Where a model yacht servo's lead leaves its case, spray must stay out and a tug must not reach the solder joints. The lead is a flat ribbon of three 1.5 mm cores side by side. It passes a notch 6.2 mm wide and 3.8 high in a wall 1.25 mm thick, with its centre 1.4 mm above the notch's lower edge. The notch is open at the top until the case above closes it. Behind the wall is a pocket 7.1 mm wide and 2 mm deep, which opens into the case on the same floor, and there is free height above the notch. Outside, no more than 2.5 mm may project, because the servo has to tilt into a tight tray. Design the seal for 20,000 servos a year.

The seal has to fill an open notch and grip a ribbon, so it is moulded in soft EPDM, which stands water and weather.

Its neck is 6.5 mm wide and 4.2 mm high for a notch of 6.2 x 3.8. The notch and the closed case squeeze it by 0.3 and 0.4 mm, which presses the rubber against the notch and round the lead. The hole follows the ribbon's own outline, webs included, so no channel is left between the cores.

Inside the wall, a flange 6.9 x 4.8 mm and 1 mm thick keeps the grommet from being pulled out. It stands 1 mm higher than the notch, so it also bears behind the case above.

By itself, though, the rubber can't hold the lead. Squeezed by 15%, rubber with a modulus of about 3 MPa presses with 0.45 MPa on some 15 mm² of ribbon in the neck; with a friction of 0.5 that holds only about 3.5 N, while a tug by hand easily reaches 20 N, and the rest would go to the solder joints. So before this is made, the lead needs a stop that can't pass the notch. The soft flange overlaps the notch's sides by only 0.35 mm and would fold and follow the lead out, so a brass plate 0.4 mm thick backs it, 6.9 x 4.8 mm like the flange, with a slot of 4.7 x 1.7 mm for the ribbon. Against the plate, a clip of brass strip 0.4 mm thick and 2 mm wide is crimped round the ribbon; both are tumbled, so that no sharp edge cuts the insulation. The clip is 5.3 x 2.1 mm outside, too big for the slot, and 1.3 mm high inside, so it squeezes the 1.5 mm cores. A drop of cyanoacrylate bonds it to them: on some 15 mm² of contact, 20 N is 1.3 MPa, and the glue holds the usual PVC insulation with 3 MPa or more. The clip reaches 1.05 mm below the lead's centre, where there is 1.4 mm, and ends in the open case behind the pocket. Under a tug the flange can give by up to its 1 mm, so the cores need at least that much slack behind the clip. The plate and the clip are pieces of their own, and are asked of the lead's designer together with the slack; until the lead has them, a tug still reaches the solder joints. The grommet suits them as it is: its flange and the plate reach 1.45 mm behind the wall, in a pocket 2 mm deep. A pull on the lead must still prove the clip's grip.

Outside, a nose projects 2 mm and tapers from 7.4 x 2.6 to 6.2 x 2.4 mm. It overlaps the sides of the notch beside the lead and keeps the lead from bending sharply over the wall's edge.

The grommet's model, in CadQuery:

```python
"""Grommet. The lead runs along z, and y points to the floor; z = 0 on the case's outer face."""

import cadquery as cq

Z_COVER = 5
WALL = 1.25
Z_FLOOR, Z_LEAD, NOTCH_W = 1.2, 2.6, 6.2  # the lead leaves low, so that the case tilts into a tray opening of 41
CORE_D = 1.5
CORE_WEB = 0.5  # between the ribbon's cores
GROMMET_SQUEEZE = (0.3, 0.4)  # 15% of the rubber round the lead
GROMMET_ROOT, GROMMET_NOSE, GROMMET_L = (7.4, 2.6), (6.2, 2.4), 2
GROMMET_FLANGE, GROMMET_LIP = (6.9, 4.8), 1  # behind the wall, backed by the brass plate that stops the lead's clip


def ribbon(length):
    """The lead, to length each way: three cores and the webs between them."""
    cores = cq.Workplane("XY").rarray(CORE_D, 1, 3, 1).circle(CORE_D / 2 - 0.01).extrude(length, both=True)
    web = cq.Workplane("XY").rect(2 * CORE_D, CORE_WEB).extrude(length, both=True)
    return cores.union(web)


floor, neck = Z_LEAD - Z_FLOOR, Z_COVER - Z_FLOOR

root = cq.Sketch().rect(*GROMMET_ROOT).vertices().fillet(0.8).reset()
nose = cq.Sketch().rect(*GROMMET_NOSE).vertices().fillet(1).reset()
body = cq.Workplane("XY").placeSketch(root, nose.moved(cq.Location(cq.Vector(0, 0, GROMMET_L)))).loft()

throat = (
    cq.Workplane("XY")
    .center(0, floor - neck / 2)
    .rect(NOTCH_W + GROMMET_SQUEEZE[0], neck + GROMMET_SQUEEZE[1])
    .extrude(-WALL - 0.05)
)
flange = (
    cq.Workplane("XY", origin=(0, floor - GROMMET_FLANGE[1] / 2, -WALL - 0.05))
    .rect(*GROMMET_FLANGE)
    .extrude(-GROMMET_LIP)
    .edges("|Z")
    .fillet(0.5)
)

result = body.union(throat).union(flange).cut(ribbon(GROMMET_L + WALL))
```
